One of the two upright sides, 20 mm apart, that carry a robot's arms and camera head above its frame. Positions are (forward, up) in mm from the arms' lift axis.
- It stands on two rails, at (−110, 3) and (−30, −97), with an M4 bracket screw 12 mm above each.
- A 120 mm drum tube butts against it round the axis, and must be closed by it. Four M4 pillar screws lie on a 48 mm radius at ±45° and ±145°.
- Motor leads pass from between the two sides into the drum.
- A 20 mm square neck beam, sloping at 42°, takes M4 screws at (−98, 50) and (−47, 95).
- The head's tilt servo has its axis at (−18, 126). Its 40.4 × 20 mm case stands upright, centred 10 mm below the axis, with M3 screws 49.5 mm apart in height and 10 mm across.
- Its share of drum, arms, head and load is 26 N, about 40 mm ahead of the axis.
- One a year.

Everything here meets one flat plane, so a flat plate does it, laser-cut from 3 mm 6061 with all its holes. The cut puts the lift axis, both feet and the servo in one accurate pattern.

The outline joins the places that need metal: a 120 mm disc that closes the drum, two feet 24 mm wide, an edge along the neck beam, and a 44 mm round boss about the tilt axis. Inner corners have 3 mm radii to avoid notches.

A 60 mm window in the disc passes the leads and stays well inside the pillar screws. The servo's case goes through a 20.5 × 40.9 mm opening. Its four M3 screws thread straight into the plate, where 3 mm gives six turns. The eight M4 screws have 4.5 mm holes, which take up small errors between the frame's rails.

The part in build123d (millimetres):

```python
"""Right cheek."""

import functools
import math
from build123d import *

CLEAR = {2: 2.4, 2.5: 2.9, 3: 3.4, 4: 4.5, 5: 5.5}  # ISO 273 clearance holes
RAIL = 20
BRACKET_HOLE = 12
FRAME_REAR = -140
FRAME_FRONT = 470
FRAME_TOP = 125
CROSS_X = (FRAME_REAR + RAIL / 2, 30, 330, FRAME_FRONT - RAIL / 2)  # the frame's four cross rails, from the rear
POST_H = 100
PORTAL_X = 380
UPPER_TOP = FRAME_TOP + POST_H
LIFT_X, LIFT_Z = 490, 222
DRUM_D = 120
CHEEK_T, CHEEK_GAP, CHEEK_R, CHEEK_WINDOW = 3, 20, 3, 60
NECK_FROM = (375, 270)
NECK_SLOPE = 42
NECK_SCREWS = (14, 82)
TILT_X, TILT_Z, TILT_BOSS = 472, 348, 44
FOOT_W = 24
CHEEK_FEET = [(PORTAL_X, UPPER_TOP), (CROSS_X[-1], FRAME_TOP)]  # the upper foot, then the lower one
CHEEK_ARCH, CHEEK_CHEST = [(392, 254), (438, 226)], (533, 262)
PILLAR_R = 48
INNER_PILLARS = (45, 145, -145, -45)
SERVO_L = 40.4
SERVO_W = 20
SERVO_AXIS = 10.1
SERVO_MID = SERVO_AXIS - SERVO_L / 2
SERVO_HOLES = [(SERVO_MID + x * 49.5 / 2, y * 5) for x in (-1, 1) for y in (-1, 1)]
UP = (Align.CENTER, Align.CENTER, Align.MIN)
DOWN = (Align.CENTER, Align.CENTER, Align.MAX)
Y = Vector(0, 1, 0)
Z = Vector(0, 0, 1)


def polar(r, angle, z=0):
    return Vector(r * math.cos(math.radians(angle)), r * math.sin(math.radians(angle)), z)


def corners(sketch):
    """The vertices at which an outline has a kink."""
    edges = sketch.faces()[0].outer_wire().order_edges()
    kinks = [a @ 1 for a, b in zip(edges, [*edges[1:], edges[0]]) if (a % 1).get_angle(b % 0) > 3]
    return [v for v in sketch.vertices() if any((Vector(v) - p).length < 1e-4 for p in kinks)]


def drill(places, d, depth, point=False):
    """Holes down from each place; a blind one ends in the drill's point."""
    with Locations(*places):
        Cylinder(d / 2, depth, align=DOWN, mode=Mode.SUBTRACT)
        if point:
            with Locations((0, 0, -depth)):
                Cone(0, d / 2, 0.3 * d, align=DOWN, mode=Mode.SUBTRACT)


NECK_WAY = polar(1, NECK_SLOPE)
NECK_START = Vector(NECK_FROM) + polar(CHEEK_GAP / 2, NECK_SLOPE - 90)  # on the beam's middle line
CHEEK_ORIGIN = Vector(LIFT_X, LIFT_Z)
TILT_ON_CHEEK = Vector(TILT_X, TILT_Z) - CHEEK_ORIGIN
TILT_SERVO_HOLES = [TILT_ON_CHEEK + (y, x) for x, y in SERVO_HOLES]
CHEEK_HOLES = [*(polar(PILLAR_R, a) for a in INNER_PILLARS), *(NECK_START + NECK_WAY * d - CHEEK_ORIGIN for d in NECK_SCREWS),
               *(Vector(x, z + BRACKET_HOLE) - CHEEK_ORIGIN for x, z in CHEEK_FEET)]


@functools.cache
def cheek_outline():
    (rear_x, rear_z), (front_x, front_z) = CHEEK_FEET
    heel = rear_x - FOOT_W / 2
    spine = lambda x: (x, NECK_FROM[1] + (x - NECK_FROM[0]) * math.tan(math.radians(NECK_SLOPE)))
    brow = Vector(TILT_X, TILT_Z) + polar(TILT_BOSS / 2 - 1, 20)
    points = [spine(heel), (heel, rear_z), (heel + FOOT_W, rear_z), *CHEEK_ARCH, (front_x - FOOT_W / 2, LIFT_Z), (front_x - FOOT_W / 2, front_z),
              (front_x + FOOT_W / 2, front_z), (front_x + FOOT_W / 2, LIFT_Z), CHEEK_CHEST, brow, spine(TILT_X - 10)]
    with BuildSketch() as outline:
        Polygon(*[Vector(p) - CHEEK_ORIGIN for p in points], align=None)
        Circle(DRUM_D / 2)
        with Locations(TILT_ON_CHEEK):
            Circle(TILT_BOSS / 2)
        fillet(corners(outline.sketch), CHEEK_R)
        Circle(CHEEK_WINDOW / 2, mode=Mode.SUBTRACT)
        with Locations(*CHEEK_HOLES):
            Circle(CLEAR[4] / 2, mode=Mode.SUBTRACT)
    return outline.sketch


with BuildPart() as cheek:
    extrude(cheek_outline(), CHEEK_T, dir=Z)
    with Locations(TILT_ON_CHEEK + Y * SERVO_MID):
        Box(SERVO_W + 0.5, SERVO_L + 0.5, CHEEK_T, align=UP, mode=Mode.SUBTRACT)
    drill([p + Z * CHEEK_T for p in TILT_SERVO_HOLES], 3, CHEEK_T)

result = cheek.part
```
